An elevator on a jet model turns on a straight 2 mm steel wire. Design the fixed plates that hold the wire, two for each elevator, four a year.

Each stands on a 3 mm plywood frame, whose rear face is 22.5 mm ahead of the wire. The frame has slots 2.3 mm wide and 4.2 mm high, level with the wire. The elevator leaves a slot 4 mm wide round each plate, which reaches 9 mm behind the wire, and swings ±25°. Above and below the wire 20 mm is free at the frame.

Air load and pushrod together put up to 65 N on a plate, of which 26 N acts up or down. Play on the wire should stay within 0.05 mm, as it spoils the flight measurements.

Play matters most, so the eye must stay round. I take phenolic laminate 2 mm thick, laser cut, and ream the eye to 2.03 mm afterwards: 0.03 mm of play. The wire presses with 65 / (2 × 2) = 16 MPa.

Two millimetres also leaves 1 mm on each side in the elevator's slot. The eye is 6.2 mm across, well inside the 9 mm behind the wire.

From the eye the plate widens to a foot 24 mm high. The 26 N up or down bends it most at the frame, 26 × 22.4 = 580 N mm, and the tall foot spreads that over the glue.

A tenon 4 mm high passes through the frame. It sets the height of the wire while the glue cures, and ends just short of the frame's front face.

CAD program (OpenSCAD, mm):

```openscad
// Hinge tongue 1.

$fn = 96;

GLUE = 0.1;  // glue line between plates
WIRE = 2;  // hinge wire
TONGUE = [2, 4];  // thickness of a hinge tongue and height of its tenon
TONGUE_FOOT = 24;  // greatest height of its foot
RUNNING = 0.03;
PLY = 3;
SETBACK = 24;  // from the hinge to the middle of the spar

eps = 0.01;

// Stands on the spar, with a tenon through it.
module hinge_tongue(reach, half) {
    linear_extrude(TONGUE[0], center = true)
        difference() {
            union() {
                polygon([
                    [-reach, -half], [1.5 - reach, -half], [0, -2.4],
                    [0, 2.4], [1.5 - reach, half], [-reach, half]
                ]);
                translate([-reach - PLY, -TONGUE[1] / 2])
                    square([PLY + eps, TONGUE[1]]);
                circle(3.1);
            }
            circle((WIRE + RUNNING) / 2);
        }
}

hinge_tongue(SETBACK - PLY / 2 - GLUE, TONGUE_FOOT / 2);
```
